Each arm of a folding drone turns on one of these pins, 600 a year, outdoors and often wet. From the underside of the lower plate upward, the pin passes a 6 mm hole in 2.5 mm of plate, a 20 mm gap and a 6 mm hole in 1.5 mm of plate; in the gap the arm's two 6 mm bushes, centred 15 mm apart, take up 19.9 mm with their flanges and must stay free to turn. A 9 mm washer and an M3 x 6 screw close the top, a fitting under the lower plate has a pocket 10.6 x 8.3 mm and 2 mm deep to hold the pin, full thrust bends the joint with 3.5 N m, and a side push on the open arm loads the pin at its lower bush with 500 N.

The pin must hold two plates together without pinching the arm. Its shank is 23.95 mm long in a stack of 24 mm. The screw draws the upper plate down by 0.05 mm, then the washer lands on the pin's end, and 0.05 mm of the arm's 0.1 mm stays free. A fixed length would do that only for plates of exact thickness. Rolled sheet can be some 0.1 mm over on each, and 23.95 - 4.2 = 19.75 mm would then pinch the arm by 0.15 mm. So the shank is turned to suit each batch of plates: the finished plates are measured first, and the thickest of each, plus 19.95 mm, give its length. Plates of 2.6 and 1.6 mm get a shank of 24.15 mm, which leaves the arm the same 0.05 mm. A pair 0.03 mm thinner in all is still drawn down by 0.02 mm, and leaves the arm 0.08 mm. Beyond 0.05 mm the pin's end would stand proud of the upper plate, and the washer would no longer hold it: on plates of 2.5 and 1.5 mm, the shank of 24.15 mm would stand 0.15 mm proud. So pairs more than 0.03 mm thinner are set apart as a batch of their own, with shorter pins to suit. The program takes the two measured thicknesses, and draws 23.95 mm for plates of exactly 2.5 and 1.5 mm.

A diameter of 5.97 mm runs freely in the bushes. The plates take 160 N each, about 3.5 mm outside the bushes' centres: 560 N mm, or some 29 MPa beside the thread. The side push is worse: at most 500 x 3.8 = 1,900 N mm over 21 mm³, or about 90 MPa. Stainless 303 carries that, resists rust, and turns and taps well.

The head is 10 mm across and 2 mm high, to fill the pocket's depth. Two flats, 8 mm apart, stop it turning when the screw is tightened. The M3 thread is 7 mm deep. Everything is turned from bar but the flats, which are milled.

CAD program (FreeCAD, mm):

```python
"""Pivot pin."""

import FreeCAD as App
import Part
from FreeCAD import Vector

ARM_Z = 132  # height of the arms' centres
TUBE = 20
PLATE_T, FLOOR_T = 1.5, 2.5  # for each batch, enter the thickest of each plate as measured: the shank's length follows
FLOOR_Z, DECK_Z = ARM_Z - TUBE / 2, ARM_Z + TUBE / 2  # inner faces of the plates
BELLY_Z, DECK_TOP = FLOOR_Z - FLOOR_T, DECK_Z + PLATE_T  # their outer faces
CHAMFER = 0.4
PIN_D = 6


def turned(profile):
    """A solid of revolution from (radius, z) corners."""
    points = [Vector(r, 0, z) for r, z in profile]
    face = Part.Face(Part.makePolygon(points + points[:1]))
    return face.revolve(Vector(0, 0, 0), Vector(0, 0, 1), 360)


PIN_L, PIN_R, PIN_THREAD, PIN_DRILL = DECK_TOP - BELLY_Z - 0.05, (PIN_D - 0.03) / 2, 7, 10
PIN_HEAD, PIN_HEAD_H, PIN_FLATS = 10, 2, 8

pin = turned([(0, -PIN_HEAD_H), (PIN_HEAD / 2, -PIN_HEAD_H), (PIN_HEAD / 2, 0), (PIN_R, 0), (PIN_R, PIN_L - CHAMFER), (PIN_R - CHAMFER, PIN_L),
              (1.5, PIN_L), (1.5, PIN_L - PIN_THREAD), (1.25, PIN_L - PIN_THREAD), (1.25, PIN_L - PIN_DRILL + 0.75), (0, PIN_L - PIN_DRILL)])
pin = pin.common(Part.makeBox(2 * PIN_HEAD, PIN_FLATS, 3 * PIN_L,
                              Vector(-PIN_HEAD, -PIN_FLATS / 2, -1.5 * PIN_L)))  # by these flats the fitting under the lower plate holds it as its screw is tightened

result = pin
Part.show(result)
```
